Closes the rear of a robot's base and carries its connections to the control cabinet. 230 V wiring lies behind it; outside there is coolant spray (IP65).

Datum: a point on the base's upright rear face, 118 mm above the floor; x up, y across.
- The base's outline at this face is about 181 high and 164 wide, rounded, and tapers toward the rear.
- Base opening 160 × 128 mm, centred at x = −4.
- Four M5 threads at (58, ±68) and (−39, ±75).
- Two 16B connectors: cutout 82 × 35, screws 103 × 32, flange 113 × 43.
- Three M6 air fittings for 4 mm tube.
- Inside, a shelf stands 21 mm out from the face; the wires need room to bend beyond it.
- Loads: plugs, cables and the latching of the hoods.
- Must be earthed.
- 400 a year.

The cover carries on the base's tapering form and needs thick and thin places in one piece, so it is sand cast in A356, with both connector openings cored.

It is 55 mm deep. The end wall is 8 mm thick, to give threads to the eight M4 connector screws and the three M6 fittings. That leaves 26 mm between wall and shelf for the wires. The connectors stand upright at y = ±34, and the 25 mm strip between their flanges takes the air fittings, one above the other.

The M5 screws sit in 13 mm recesses with their heads 14 mm above the seat, sunk deep in the taper.

Round the cover's mouth runs a rebate 1.3 mm deep that reaches 5.5 mm beyond it. It squeezes 2 mm foam by a third while the rim outside it seats metal on metal. An M4 thread on a boss inside takes the earth wire.

CAD program (FreeCAD, mm):

```python
"""Rear cover."""

import math

import FreeCAD as App
import Part
from FreeCAD import Vector

DRAFT = 0.02  # slope of cast walls from the parting
FOAM_W = 5.5
REBATE = 1.3
PITCH = {4: 0.7}
CLEARANCE = {5: 5.5}
BOSS_D = 11
BOSS_DEPTH = 14
SPOT_FACE = 1.5  # milled off a cast boss
REAR_ROWS = [(30, 12, 219, 88, 3.4), (80, 15, 216, 86, 3.4), (120, 20, 211, 84, 3.6), (155, 29, 203, 80, 3.9),
             (180, 38, 195, 76, 4.4), (191, 45, 189, 72, 4.8), (196, 54, 181, 65, 5)]
REAR_SEAM = 141
REAR_MIDDLE = 118
REAR_END_T = 8
REAR_MOUTH = (164, 143, 50, -2)  # of the rear cover, inside the rim that takes its gasket
REAR_SCREWS = [(58, 68), (58, -68), (-39, 75), (-39, -75)]
SOCKET_Y = 34
SOCKET_SCREWS = (103, 32)
SOCKET_CUTOUT = (82, 35)
AIR_INLETS = (-22, 0, 22)
COVER_EARTH = (-50, 0)


def sin(angle):
    return math.sin(math.radians(angle))


def cos(angle):
    return math.cos(math.radians(angle))


def grid(dx, dy, x=0, y=0):
    return [(x + a * dx / 2, y + b * dy / 2) for a, b in ((1, 1), (-1, 1), (-1, -1), (1, -1))]


REAR_DEPTH, REAR_GRIP = REAR_ROWS[-1][0] - REAR_SEAM, 14
SOCKET_HOLES = [p for s in (1, -1) for p in grid(*SOCKET_SCREWS, y=s * SOCKET_Y)]


def oblong(w, h, r, z0, z1, x=0, y=0):
    """A block with rounded upright edges, centred on x, y."""
    block = Part.makeBox(w, h, z1 - z0, Vector(x - w / 2, y - h / 2, z0))
    upright = [e for e in block.Edges if abs(e.CenterOfMass.z - (z0 + z1) / 2) < 0.01]
    return block.makeFillet(r, upright)


def discs(d, points, z0, z1):
    return [Part.makeCylinder(d / 2, z1 - z0, Vector(x, y, z0)) for x, y in points]


def girth(x, y0, y1, half, fullness):
    """The section of a link at x: a superellipse from y0 to y1, half wide to each side of the parting plane."""
    steps, power = 12, 2 / fullness
    swell, lead = 3 / (2 + cos(180 / steps)), math.pi / steps / 3
    circle = [(1, 0), (1, lead)]
    circle += [(swell * round(cos(180 * k / steps), 12), swell * sin(180 * k / steps)) for k in range(1, steps)]
    circle += [(-1, lead), (-1, 0)]
    poles = []
    for c, s in circle:
        rise = s ** power
        y = (y0 + y1) / 2 + math.copysign(abs(c) ** power, c) * ((y1 - y0) / 2 - DRAFT * half * rise)
        poles.append((y, half * rise))
    knots = [float(k) for k in range(steps + 1)]
    mults = [4] + [1] * (steps - 1) + [4]
    edges = []
    for side in (1, -1):
        curve = Part.BSplineCurve()
        points = [Vector(y - REAR_MIDDLE, z * side, x - REAR_SEAM) for y, z in poles[::side]]
        curve.buildFromPolesMultsKnots(points, mults, knots, False, 3)
        edges.append(curve.toShape())
    return Part.Wire(edges)


def sculpt(rows, wall=0):
    """A loft through the rows, or the room inside it."""
    def slant(k, i):
        a, b = rows[max(k - 1, 0)], rows[min(k + 1, len(rows) - 1)]
        return wall * min(math.hypot(1, (b[i] - a[i]) / (b[0] - a[0])), 2)

    sections = [girth(r[0], r[1] + slant(k, 1), r[2] - slant(k, 2), r[3] - slant(k, 3), r[4])
                for k, r in enumerate(rows)]
    return Part.makeLoft(sections, True, False, False, 8)


def tapped_up(x, y, z, size, depth):
    """A blind thread going up from z, with its drill point."""
    d, drilled = size - PITCH[size], depth + 3 * PITCH[size]
    point = d / 2 * math.tan(math.radians(20))
    outline = [(0, 0), (size / 2, 0), (size / 2, depth), (d / 2, depth), (d / 2, drilled), (0, drilled + point), (0, 0)]
    half = Part.Face(Part.makePolygon([Vector(x + r, y, z + h) for r, h in outline]))
    return half.revolve(Vector(x, y, z), Vector(0, 0, 1), 360)


EARTH_PAD = REAR_DEPTH - BOSS_DEPTH


def rear_cover_shape():
    below = Part.makeBox(400, 400, 200, Vector(-200, -200, -200))
    return sculpt(REAR_ROWS).cut(below)


def rear_cover_room():
    w, h, r, x = REAR_MOUTH
    top = REAR_DEPTH - REAR_END_T
    mouth = oblong(w, h, r, -3, top, x)
    for column in discs(21, REAR_SCREWS, -4, top + 1):
        mouth = mouth.cut(column)
    room = sculpt(REAR_ROWS[:6], 4.5).common(mouth)
    # Leaves the metal round the blind thread standing in the room
    boss = discs(BOSS_D, [COVER_EARTH], EARTH_PAD - SPOT_FACE, EARTH_PAD - SPOT_FACE + BOSS_DEPTH)[0]
    return room.cut(boss)


def rear_cover_rebate():
    """The rebate round the cover's oblong mouth."""
    w, h, r, x = REAR_MOUTH
    return oblong(w + 2 * FOAM_W, h + 2 * FOAM_W, r + FOAM_W, -1, REBATE, x)


def make_rear_cover():
    cover = rear_cover_shape().cut(rear_cover_room())
    inside = REAR_DEPTH - REAR_END_T - 1
    tools = [rear_cover_rebate()]
    for side in (1, -1):
        tools.append(oblong(*SOCKET_CUTOUT, 4, inside, REAR_DEPTH + 3, y=side * SOCKET_Y))
    # cover screws, with recesses for the heads
    tools += discs(13, REAR_SCREWS, REAR_GRIP, REAR_DEPTH)
    tools += discs(CLEARANCE[5], REAR_SCREWS, -0.5, REAR_GRIP)
    # socket screws
    tools += discs(4, SOCKET_HOLES, inside, REAR_DEPTH)
    # air inlets
    tools += discs(6, [(x, 0) for x in AIR_INLETS], inside, REAR_DEPTH)
    # earth screw, in a cast boss that is milled flat
    tools += discs(BOSS_D + 1, [COVER_EARTH], EARTH_PAD - SPOT_FACE, EARTH_PAD)
    tools.append(tapped_up(*COVER_EARTH, EARTH_PAD, 4, 7))
    for tool in tools:
        cover = cover.cut(tool)
    return cover


result = make_rear_cover()
Part.show(result)
```
